This front housing of a servo motor holds the shaft's main bearing, 47 mm across and 14 mm wide, its front face 9 mm behind the machine's face (z = 0, rearward positive), under 543 N across and 220 N along the shaft at about 115 °C. A mounting flange with a 74 H7 bore slides over it from the front to z = 20, with a 3.3 mm dowel hole and four M5 screws reaching z = 31.5 at 60, 150, 240 and 330°; behind it, at z = 40, comes a 96 mm square stator housing with corner channels 44 mm from the axis, an 81.05 mm bore 2 mm deep, a like dowel hole, and passages for four M5 × 80 screws at 30, 120, 210 and 300° whose threads start at z = 98. All screws lie at radius 48 mm and dowels at 46.5 mm, 250°; windings 76.4 mm across reach forward to z = 33.5, an optional shaft seal needs a 41 mm mouth, splashes must stay out, and 30,000 are needed yearly. The flange's four M6 mounting bolts, with 12 mm washers, go in from behind along the corner channels, at radius 50 mm and 45, 135, 225 and 315°, and need a free way past this part.

The metal is thick round eight screws and thin elsewhere, so I pour the shield in A356 in a steel die and turn its fits. A 73.99 mm dome centres the flange. The bearing seat and an 81.02 mm spigot, 1.8 mm high, are turned in one chucking, held on that finished dome, so all three run true.

The seat is 46.98 mm. Aluminium grows more than the steel ring and would let go when hot, so a shallow groove holds bonding compound, and a second groove takes a retaining ring behind the bearing. The hub runs forward to z = 1 with the 41 mm mouth.

Open pockets put the long screws' heads on seats at z = 29. That leaves 11 mm of metal under them and 11 mm of thread engaged at the far end. A 4 mm web with eight ribs carries the hub and leaves a 78 mm room for the windings. An O-ring groove, 1.5 × 0.8 mm, lies in the rear face, so the joint closes metal to metal.

The part in FreeCAD (millimetres):

```python
"""Front shield."""

import math
import FreeCAD as App
import Part
from FreeCAD import Vector

FRAME = 96
HALF = FRAME / 2
LAND = 29  # half the width of a side, between two corner channels
CHANNEL_R = 7
EDGE_R = 1.5
DRAFT = 1
STOCK = 1
CAST_R, RIB_R = 2, 1.5  # inside corners of castings, and the roots of their ribs
LEAD = 0.5  # lead-in chamfers
PLAY, PILOT_PLAY = 0.03, 0.01  # mean play on the diameter: the spigots, H7/h6, and the flange on its dome, H7/j6
GLUE_DEPTH, GLUE_RAMP = 0.1, 1.5  # grooves that keep the retaining compound, good to 180 C, in a shrunk seat
SCREW_R = 48  # circle of the flange screws and the tie screws
FLANGE_SCREW_ANGLE, TIE_ANGLE = 60, 30
CLEAR = {3: 3.4, 4: 4.5, 5: 5.5, 6: 6.6}
PITCH = {3: 0.5, 4: 0.7, 5: 0.8, 6: 1}
CORNER_D = 120
RECESS_D = 74
FLANGE_Z = 20
PANEL_W = 35
PANEL_X = 46.8
SHELL_Z = 40
RIM_Z, RIM_STEP = 38, 0.4  # raised band along the seam with the shell
TIE_SEAT_Z, TIE_POCKET_R = 29, 5
DOME_Z, WEB = 7.5, 4
HUB_Z, HUB_D, HUB_BORE = 1, 47, 41
HUB_STEP_Z, HUB_STEP_D = 3.5, 52
LUG_R, LUG_W, LUG_Z, LUG_ANGLE = 28.5, 4, 4.5, 55
FRONT_BEARING = (20, 47, 14, 28.6)  # 6204: bore, outside, width, inner ring
FRONT_BEARING_Z = 9
FRONT_TIGHT, FRONT_GLUE_W = 0.02, 3  # 47 N7, and bonded, since the aluminium opens when hot
FRONT_HUB_D, FRONT_HUB_Z, DOME_ROOM_D, FRONT_ROOM_Z = 55, 27.5, 68, 24
BORE_RING = (49.5, 1.85, 1.75)  # DIN 472 47: groove diameter, groove width, ring
RIB = 2.5
ROOM_D = 78  # round the coil ends
FRONT_SPIGOT_D = 81
SPIGOT_H = 1.8
SHELL_SEAL = (83, 1, 1.5, 0.8)  # O-ring bore and cord, groove width and depth
DOWEL_D = 3
DOWEL_IN = 5.5
DOWEL_R = 46.5
DOWEL_ANGLE = 250
DOWEL_TIGHT = 0.02
FLANGE_THREAD = 13
SWELL = 0.05  # the shrunk-in stack opens the shell's ends by this, so the shields' spigots are that much larger
COLLAR_Z = FRONT_BEARING_Z + FRONT_BEARING[2]
ORIGIN, UP = Vector(0, 0, 0), Vector(0, 0, 1)


def polar(r, angle):
    return r * math.cos(math.radians(angle)), r * math.sin(math.radians(angle))


def circle_of(r, count, start=0):
    return [polar(r, start + k * 360 / count) for k in range(count)]


def slope(angle, length):
    return length * math.tan(math.radians(angle))


def rounded(corners, z=0):
    """A closed wire at height z from (x, y, corner radius) points."""
    points = [Vector(x, y, z) for x, y, _ in corners]
    bends = []
    for k, p in enumerate(points):
        r = corners[k][2]
        if not r:
            bends.append((p, None, p))
            continue
        back = (points[k - 1] - p).normalize()
        ahead = (points[(k + 1) % len(points)] - p).normalize()
        half = back.getAngle(ahead) / 2
        middle = (back + ahead).normalize() * (r / math.sin(half) - r)
        reach = r / math.tan(half)
        bends.append((p + back * reach, p + middle, p + ahead * reach))
    edges = []
    for k, (start, middle, end) in enumerate(bends):
        edges.append(Part.LineSegment(bends[k - 1][2], start).toShape())
        if middle is not None:
            edges.append(Part.Arc(start, middle, end).toShape())
    return Part.Wire(edges)


def turned(points):
    """A solid of (radius, z) points, revolved about the axis; a third value rounds that corner."""
    face = Part.Face(rounded([(*point, 0)[:3] for point in points]))
    return face.rotated(ORIGIN, Vector(1, 0, 0), 90).revolve(ORIGIN, UP, 360)


def body_outline(z, edge_r=EDGE_R, inset=0):
    """The square section with a channel at each corner for the mounting bolts."""
    h, w, r = HALF - inset, LAND - inset, CHANNEL_R + inset
    return rounded([
        (h, -w, edge_r), (h, w, edge_r), (w, w, r), (w, h, edge_r), (-w, h, edge_r), (-w, w, r),
        (-h, w, edge_r), (-h, -w, edge_r), (-w, -w, r), (-w, -h, edge_r), (w, -h, edge_r), (w, -w, r)], z)


def body(z, end_z, inset=0):
    """A length of the body that narrows with the draft from z to end_z."""
    d = slope(DRAFT, abs(end_z - z))
    return Part.makeLoft([body_outline(z, EDGE_R, inset), body_outline(end_z, EDGE_R - d, inset + d)], True, True)


def block(length, width, corner_r, z, end_z, taper):
    """A block about the axis that narrows from z to end_z."""
    wires = []
    for height, d in ((z, 0), (end_z, slope(taper, abs(end_z - z)))):
        x, y = length / 2 - d, width / 2 - d
        r = corner_r - d if corner_r else 0
        wires.append(rounded([(-x, -y, r), (x, -y, r), (x, y, r), (-x, y, r)], height))
    return Part.makeLoft(wires, True, True)


def around(shape, x, y, angles):
    """Copies of a shape, moved to (x, y) and then turned about the axis."""
    return [shape.translated(Vector(x, y, 0)).rotated(ORIGIN, UP, angle) for angle in angles]


def tapped_hole(d, thread):
    """A blind thread from z = 0 toward +Z, with its tap drill's run-out and point."""
    core, floor = (d - PITCH[d]) / 2, thread + 2 * PITCH[d]
    return turned([(0, 0), (d / 2, 0), (d / 2, thread), (core, thread), (core, floor), (0, floor + slope(20, core))])


def glue_groove(r, z, width):
    """A shallow groove about z in a bore of radius r, as (radius, z) from the back forward."""
    return [(r, z + width / 2 + GLUE_RAMP), (r + GLUE_DEPTH, z + width / 2), (r + GLUE_DEPTH, z - width / 2), (r, z - width / 2 - GLUE_RAMP)]


FLANGE_SCREWS = circle_of(SCREW_R, 4, FLANGE_SCREW_ANGLE)
TIE_SCREWS = circle_of(SCREW_R, 4, TIE_ANGLE)
DOWEL = polar(DOWEL_R, DOWEL_ANGLE)
DOWEL_SEAT_D = DOWEL_D - DOWEL_TIGHT
SEAL_R = SHELL_SEAL[0] / 2 + SHELL_SEAL[1] / 2
DOME_R = (RECESS_D - PILOT_PLAY) / 2
DOME = [(DOME_R - 1, DOME_Z), (DOME_R, DOME_Z + 1), (DOME_R, FLANGE_Z), (CORNER_D / 2, FLANGE_Z)]
HUB_MOUTH = [(HUB_BORE / 2 + LEAD, HUB_Z), (HUB_BORE / 2, HUB_Z + LEAD), (HUB_BORE / 2, FRONT_BEARING_Z + 3)]
FRONT_SEAT_R = (FRONT_BEARING[1] - FRONT_TIGHT) / 2
FRONT_SEAT = [(FRONT_SEAT_R + LEAD, FRONT_HUB_Z), (FRONT_SEAT_R, FRONT_HUB_Z - LEAD), *glue_groove(FRONT_SEAT_R, FRONT_BEARING_Z + FRONT_BEARING[2] / 2, FRONT_GLUE_W),
              (FRONT_SEAT_R, FRONT_BEARING_Z), (HUB_BORE / 2 - 1, FRONT_BEARING_Z)]


def spigot(d, face_z, height):
    """A spigot that stands on a face: toward +Z if its height is positive."""
    r, tip = d / 2, face_z + height
    return [(r - LEAD, tip), (r, tip - LEAD * height / abs(height)), (r, face_z), (CORNER_D / 2, face_z)]


FRONT_SPIGOT = spigot(FRONT_SPIGOT_D + SWELL - PLAY, SHELL_Z, SPIGOT_H)


def outside_cut(path, inner_r, beyond_z):
    """What turning takes off an end: the face from inner_r outward, then the path."""
    return turned([(inner_r, beyond_z), (inner_r, path[0][1]), *path, (path[-1][0], beyond_z)])


def inside_cut(path, outer_r, beyond_z):
    """What boring takes out: the face from outer_r inward, then the path."""
    return turned([(0, beyond_z), (outer_r, beyond_z), (outer_r, path[0][1]), *path, (0, path[-1][1])])


def side_panels(z, length):
    """The two side panels, which open toward the seam between flange and front shield."""
    panel = block(6 + 2 * slope(DRAFT, abs(length)), PANEL_W, 0, z + length, z, DRAFT)
    return around(panel, PANEL_X + 3, 0, (0, 180))


def ribs(angles, inner_r, outer_r, root_z, top_z):
    """Radial ribs that grow from a shield's wall at root_z."""
    x, y, d = (outer_r - inner_r) / 2, RIB / 2, slope(1.5, top_z - root_z)
    # A wedge narrows along Y, so it is turned up to Z
    rib = Part.makeWedge(-x, root_z, -y - d, -y, -x + d, x, top_z, y + d, y, x - d).rotated(ORIGIN, Vector(1, 0, 0), 90)
    return around(rib, (inner_r + outer_r) / 2, 0, angles)


def front_shield_casting():
    face, back, floor = FLANGE_Z - STOCK, SHELL_Z + STOCK, DOME_Z + WEB
    top = SHELL_Z + SPIGOT_H + STOCK
    mouth, seat = HUB_BORE / 2 - STOCK, FRONT_SEAT_R - STOCK
    casting = body(back, RIM_Z).fuse(body(RIM_Z, face, RIM_STEP))
    # Open pockets for the heads of the tie screws
    pocket = block(20, 20, TIE_POCKET_R - 2, face - 1, TIE_SEAT_Z, 1.5)
    x, y = TIE_SCREWS[0]
    casting = casting.cut(around(pocket, x - TIE_POCKET_R - 0.3 + 10, y - TIE_POCKET_R - 0.3 + 10, range(0, 360, 90)))
    casting = casting.cut(side_panels(TIE_SEAT_Z + 1, face - 2 - TIE_SEAT_Z))
    # Hub, dome and spigot
    casting = casting.fuse(turned([
        (0, HUB_Z - STOCK), (HUB_D / 2, HUB_Z - STOCK), (HUB_D / 2 + 0.2, HUB_STEP_Z), (HUB_STEP_D / 2, HUB_STEP_Z),
        (HUB_STEP_D / 2 + 0.2, DOME_Z), (RECESS_D / 2 + STOCK - 0.1, DOME_Z), (RECESS_D / 2 + STOCK + 0.2, face),
        (FRONT_SPIGOT_D / 2 + STOCK + 0.1, face), (FRONT_SPIGOT_D / 2 + STOCK + 0.1, back), (FRONT_SPIGOT_D / 2 + STOCK, top), (0, top)]))
    lug = block(4, LUG_W, 1, DOME_Z, LUG_Z, 3)
    casting = casting.fuse(around(lug, LUG_R - 2, 0, [LUG_ANGLE + k * 90 for k in range(4)])).removeSplitter()
    # Cored bore, and the ribbed room for the coil ends
    casting = casting.cut(turned([
        (0, -1), (mouth, -1), (mouth - 0.4, FRONT_BEARING_Z + STOCK), (seat - 0.5, FRONT_BEARING_Z + STOCK, CAST_R),
        (seat, FRONT_HUB_Z + STOCK), (FRONT_HUB_D / 2, FRONT_HUB_Z + STOCK), (FRONT_HUB_D / 2 + 0.7, floor, CAST_R),
        (DOME_ROOM_D / 2 - 0.5, floor, CAST_R), (DOME_ROOM_D / 2, FRONT_ROOM_Z), (ROOM_D / 2 - 0.4, FRONT_ROOM_Z, CAST_R),
        (ROOM_D / 2 + 0.1, top + 1), (0, top + 1)]))
    room_ribs = ribs(range(0, 360, 45), FRONT_HUB_D / 2 - 1, DOME_ROOM_D / 2 + 1, floor - 1, FRONT_ROOM_Z - 2)
    ribbed = casting.fuse(room_ribs).removeSplitter()
    # The roots are the edges that lie both on a rib and on the walls
    rib_group = Part.makeCompound(room_ribs)
    roots = []
    for edge in ribbed.Edges:
        middle = Part.Vertex(edge.valueAt((edge.FirstParameter + edge.LastParameter) / 2))
        if middle.distToShape(rib_group)[0] < 0.01 and middle.distToShape(casting)[0] < 0.01:
            roots.append(edge)
    return ribbed.makeFillet(RIB_R, roots)


def seal_groove(face_z, into):
    """The O-ring's groove in a shield's face"""
    width, depth = SHELL_SEAL[2:]
    return turned([(SEAL_R + i * width / 2, face_z + j * into * depth) for i, j in ((-1, 0), (1, 0), (1, 1), (-1, 1))])


groove_d, groove_w, _ = BORE_RING
shield = front_shield_casting()
shield = shield.cut(outside_cut(DOME, DOME[0][0] - 1, DOME_Z - 0.1))
shield = shield.cut(inside_cut(HUB_MOUTH, HUB_STEP_D / 2, -2))
shield = shield.cut(outside_cut(FRONT_SPIGOT, 0, SHELL_Z + 4))
shield = shield.cut(inside_cut(FRONT_SEAT, FRONT_HUB_D / 2 + 1, FRONT_HUB_Z + 2))
shield = shield.cut(Part.makeCylinder(groove_d / 2, groove_w, Vector(0, 0, COLLAR_Z)))
shield = shield.cut(seal_groove(SHELL_Z, -1))
shield = shield.cut([Part.makeCylinder(CLEAR[5] / 2, SHELL_Z - TIE_SEAT_Z + 2, Vector(x, y, TIE_SEAT_Z - 1)) for x, y in TIE_SCREWS])
shield = shield.cut([Part.makeCylinder(DOWEL_SEAT_D / 2, 2 * (DOWEL_IN + 1), Vector(*DOWEL, z - DOWEL_IN - 1)) for z in (FLANGE_Z, SHELL_Z)])
thread = tapped_hole(5, FLANGE_THREAD)
shield = shield.cut([thread.translated(Vector(x, y, FLANGE_Z)) for x, y in FLANGE_SCREWS])

result = shield.removeSplitter()
Part.show(result)
```
